Background: the gearbox of a prosthetic hand has a main plate in front. Its two shafts also need support at their rear ends, behind the gears.

Requirements, seen across the shafts, from the drive screw's axis:
- Ball bearing for the screw: 7 mm outside, 3 mm wide, inner ring 4.3 mm, at 0, 0. It needs 0.1 mm of end play. The screw's end runs through.
- Layshaft's bush: 4.525 mm outside, to be pressed into a 4.5 mm hole, 4 mm long, at −8.45, 9.34.
- The main plate's two legs, 5.98 mm in diameter with M2 threads in their ends, stand at −15.5, −3 and 4, 17.5.
- The gears begin 1.05 mm in front of the legs' ends.
- Two M2 screws from behind also hold a circuit board.
- Tooth force between the shafts: about 32 N, shared with the main plate.
- The shafts must stay 12.6 mm apart and in line with the main plate's bores. 20 a year.

The tooth force is small, so position decides the shape. All seats and the outline are milled from one side of 6061 in a single set-up, and the piece is then faced off to 4 mm.

The first leg enters a round seat of 6 mm, 1 mm deep, which centres the bridge. A second round seat would fight the first over any error in the legs' 28.3 mm spacing. So the other leg stands in a slot 0.4 mm longer than wide, pointing at the first, and only stops the bridge from turning.

The seats also bring the front face 1 mm ahead of the legs' ends, just short of the gears. The bearing's pocket is 3.1 mm deep, which gives the 0.1 mm of play. Its 0.9 mm floor has a hole of 5.8 mm: it holds the outer ring and clears the inner one.

The outline is drawn tight round the four seats, with 1.7 mm of wall round the bearing. Chamfers at the mouths help legs, bush and bearing in.

The part in FreeCAD (millimetres):

```python
"""Gear bridge.

The drive screw's axis stands at x = 6.5, y = 20. z runs forward, toward the gears: the rear face is at 12, the front face at 16.
"""

import math
import FreeCAD as App
import Part
from FreeCAD import Vector

RUN = 0.04
LEAD_IN = 0.3
MODULE = 0.4
PINION_TEETH = 13
WHEEL_TEETH = 50
SCREW_Y = 6.5
SCREW_Z = 20
MOTOR_Y = -14.5
MOTOR_Z = 30.5
GEAR_BRIDGE_X = 12
GEARS_X = 16
LAY_BUSH_D = 4.5
LEGS, LEG_D = ((-9, 17), (10.5, 37.5)), 6
LEG_SEAT_DEPTH, LEG_SLOT_L = 1, 0.4  # the first leg centres the bridge; the second stands in a slot that points at the first, and only keeps it from turning
END_BEARING = (3, 4.3, 7, 3)
END_PLAY = 0.1


def polar(r, angle):
    return Vector(r * math.cos(math.radians(angle)), r * math.sin(math.radians(angle)), 0)


def heading(v):
    return math.degrees(math.atan2(v.y, v.x))


MOTOR_AT, SCREW_AT = Vector(MOTOR_Y, MOTOR_Z, 0), Vector(SCREW_Y, SCREW_Z, 0)
CENTRES = MODULE * (PINION_TEETH + WHEEL_TEETH) / 2
LAY_AT = MOTOR_AT + polar(CENTRES, heading(SCREW_AT - MOTOR_AT) + math.degrees(math.acos((SCREW_AT - MOTOR_AT).Length / 2 / CENTRES)))


def belt(*wheels):
    """The outline drawn tight round circles (x, y, r), counter-clockwise."""
    runs = []
    for (x0, y0, r0), (x1, y1, r1) in zip(wheels, wheels[1:] + wheels[:1]):
        step = Vector(x1 - x0, y1 - y0, 0)
        out = heading(step) - math.degrees(math.acos((r0 - r1) / step.Length))
        runs.append((Vector(x0, y0, 0) + polar(r0, out), Vector(x1, y1, 0) + polar(r1, out), out))
    edges = []
    for (start, end, out), (onward, _, turned), (x, y, r) in zip(runs, runs[1:] + runs[:1], wheels[1:] + wheels[:1]):
        middle = Vector(x, y, 0) + polar(r, out + (turned - out) % 360 / 2)
        edges.append(Part.LineSegment(start, end).toShape())
        edges.append(Part.Arc(end, middle, onward).toShape())
    return Part.Face(Part.Wire(edges))


def bore(start, way, d, depth):
    return Part.makeCylinder(d / 2, depth, start, way)


def lead_in(mouth, way, d):
    """The chamfer at the mouth of a bore."""
    return Part.makeCone(d / 2 + LEAD_IN, d / 2 - 0.1, LEAD_IN + 0.1, mouth, way)


def slot_lead_in(outline, z):
    """The chamfer at the mouth of a slot that runs down from z. outline(wider) draws the slot."""
    face = outline(LEAD_IN + 0.1).translated(Vector(0, 0, z - LEAD_IN - 0.1))
    mouth = face.extrude(Vector(0, 0, LEAD_IN + 0.3))
    return mouth.makeChamfer(LEAD_IN + 0.2, [e for e in mouth.Edges if e.CenterOfMass.z < z - LEAD_IN])


DOWN = Vector(0, 0, -1)


def gear_bridge_outline():
    return belt((*LEGS[0], 4.2), (SCREW_Y, SCREW_Z, 5.2), (*LEGS[1], 4.2), (LAY_AT.x, LAY_AT.y, 4))


def leg_slot(wider=0):
    at = Vector(*LEGS[1], 0)
    half = polar(LEG_SLOT_L / 2, heading(at - Vector(*LEGS[0], 0)))
    r = (LEG_D + RUN / 2) / 2 + wider
    a, b = at - half, at + half
    return belt((a.x, a.y, r), (b.x, b.y, r))


GEAR_BRIDGE_HOLES = [*[(p, 2.2, None) for p in LEGS], (LEGS[0], LEG_D, LEG_SEAT_DEPTH), ((LAY_AT.x, LAY_AT.y), LAY_BUSH_D, None),
                     ((SCREW_Y, SCREW_Z), END_BEARING[2] - 1.2, None), ((SCREW_Y, SCREW_Z), END_BEARING[2], END_BEARING[3] + END_PLAY)]  # where, d, depth

bridge = gear_bridge_outline().translated(Vector(0, 0, GEAR_BRIDGE_X)).extrude(Vector(0, 0, GEARS_X - GEAR_BRIDGE_X))
for p, d, depth in GEAR_BRIDGE_HOLES:
    bridge = bridge.cut(bore(Vector(*p, GEARS_X), DOWN, d, depth or 5))
for p, d, depth in GEAR_BRIDGE_HOLES:
    if depth or d == LAY_BUSH_D:
        bridge = bridge.cut(lead_in(Vector(*p, GEARS_X), DOWN, d))
bridge = bridge.cut(leg_slot().translated(Vector(0, 0, GEARS_X - LEG_SEAT_DEPTH)).extrude(Vector(0, 0, LEG_SEAT_DEPTH)))
bridge = bridge.cut(slot_lead_in(leg_slot, GEARS_X))

result = bridge.removeSplitter()
Part.show(result)
```
